- Sits where four motor leads pass from the root of a robot's forearm into its motor bay. It must hold them there, so that twisting behind it doesn't pull on the plugs, and close the opening.
- Opening: as cast, 48 wide and 18 high, corners of 6 mm radius. Depth available: about 12 mm.
- Leads: four of 4.5 mm, side by side at half height, 15 and 5 mm either side of the middle.
- Their plugs, 9 and 11 across, are already on when the leads are laid in.
- Grease mist, 0 to 45 °C.
- Yearly need: 1,000.

A cast opening varies, so the block has to give: oil-proof NBR, 6 mm thick, laser cut from sheet. It is cut 1 mm over the opening all round, 50 by 20 mm, and wedges in with no screw or glue.

The four holes are 4.5 mm, the size of the leads, and lie 10 mm apart, which leaves 5.5 mm of rubber between them. From each hole a 0.2 mm slit runs to the lower edge. The leads slip in sideways there, with their plugs on.

Wedging the block in takes 2 mm off its width. The four slits together are only 0.8 mm wide, so they shut, and the rest of the squeeze grips the leads.

The part in CadQuery (millimetres):

```python
"""Lead block, drawn where it sits in the forearm: x runs from the root to the motor bay, z up. The opening's middle is at y 0, z 33, and the block's root face at x 232."""

import cadquery as cq

BAY_Z = (24, 72)
LEAD_WAY = (48, 18, 6)  # from the root into the bay: width, height, corner radius
WRIST_LEAD_D, LEAD_BLOCK_X = 4.5, (232, 238)
WRIST_LANES = [(y, BAY_Z[0] + 9) for y in (-15, -5, 5, 15)]
WEDGE, SLIT = 1, 0.2  # rubber blocks are cut so much over their cast openings, all round, which shuts their slits

width, height, r = LEAD_WAY
length = LEAD_BLOCK_X[1] - LEAD_BLOCK_X[0]
root_face = cq.Workplane("YZ", origin=(LEAD_BLOCK_X[0], 0, 0))

block = (
    root_face.center(0, BAY_Z[0] + height / 2)
    .rect(width + 2 * WEDGE, height + 2 * WEDGE)
    .extrude(length)
    .edges("|X")
    .fillet(r + WEDGE)
)
holes = root_face.pushPoints(WRIST_LANES).circle(WRIST_LEAD_D / 2).extrude(length)
slits = root_face.pushPoints([(y, z - 20) for y, z in WRIST_LANES]).rect(SLIT, 40).extrude(length)

result = block.cut(holes).cut(slits)
```
